A Bowden cable releases the valve of a lift table. Near the valve, the cable's sheath needs a firm end stop while its wire runs on to a rocker. The same part backs up the spring that returns the rocker.

- It sits between two steel cheeks, 12 mm apart, and becomes one piece with them.
- Datum: the rear end of the cheeks. The part may fill the first 40 mm ahead of it, centred on the wire.
- From the rear comes a standard hollow adjuster with an M8 x 25 mm shank, used to take up cable slack. It should have at least 10 mm of thread to hold in.
- The wire is 2 mm thick and must run straight through.
- The return spring surrounds the wire ahead of the part. It is 7.5 mm in outside diameter and has to be 27 mm long at rest. Its other end sits 52.5 mm ahead of the datum.
- The sheath pushes with up to 200 N.
- 2,000 a year, for indoor use.

Everything here lies on one line, so a short piece of flat bar drilled along its length will do. It is 20 x 12 mm S235, sawn to 28 mm. The 12 mm side fills the gap between the cheeks, which are welded on and back up the 2 mm walls beside the thread.

The rear end has an M8 thread, 15 mm deep. The adjuster holds in 11 mm of it and can still be screwed 4 mm further in.

The front end has a pocket, 8 mm in diameter and 2.5 mm deep, for the spring. Its floor is 25.5 mm ahead of the datum, which gives the spring its 27 mm. The pocket also keeps the spring centred, so that it doesn't rub on the wire.

Between the two a 2.5 mm hole lets the wire through. The core hole for the thread goes 19 mm deep, so the thin drill has only 6.5 mm of steel left to cut, not 28 mm.

The thread is tapped after welding, when heat can no longer distort it. The boss is powder coated with its cheeks.

The model, in build123d:

```python
"""Cable boss."""

from build123d import *

BOSS = (20, 12)
ADJUSTER_THREAD = 8
WIRE_HOLE = 2.5
CABLE_BOSS_L, CABLE_BOSS_TAP, CABLE_BOSS_CORE = 28, 15, (6.8, 19)
POCKET_D, POCKET_L = 8, 2.5  # seats of the rocker spring
FLIP, STANDING = Rot(180, 0, 0), (Align.CENTER, Align.CENTER, Align.MIN)

core, depth = CABLE_BOSS_CORE
with BuildPart() as piece:
    Box(*BOSS, CABLE_BOSS_L, align=STANDING)
    with Locations(FLIP):
        CounterBoreHole(core / 2, ADJUSTER_THREAD / 2, CABLE_BOSS_TAP, depth)
    with Locations((0, 0, CABLE_BOSS_L)):
        CounterBoreHole(WIRE_HOLE / 2, POCKET_D / 2, POCKET_L)

result = piece.part
```
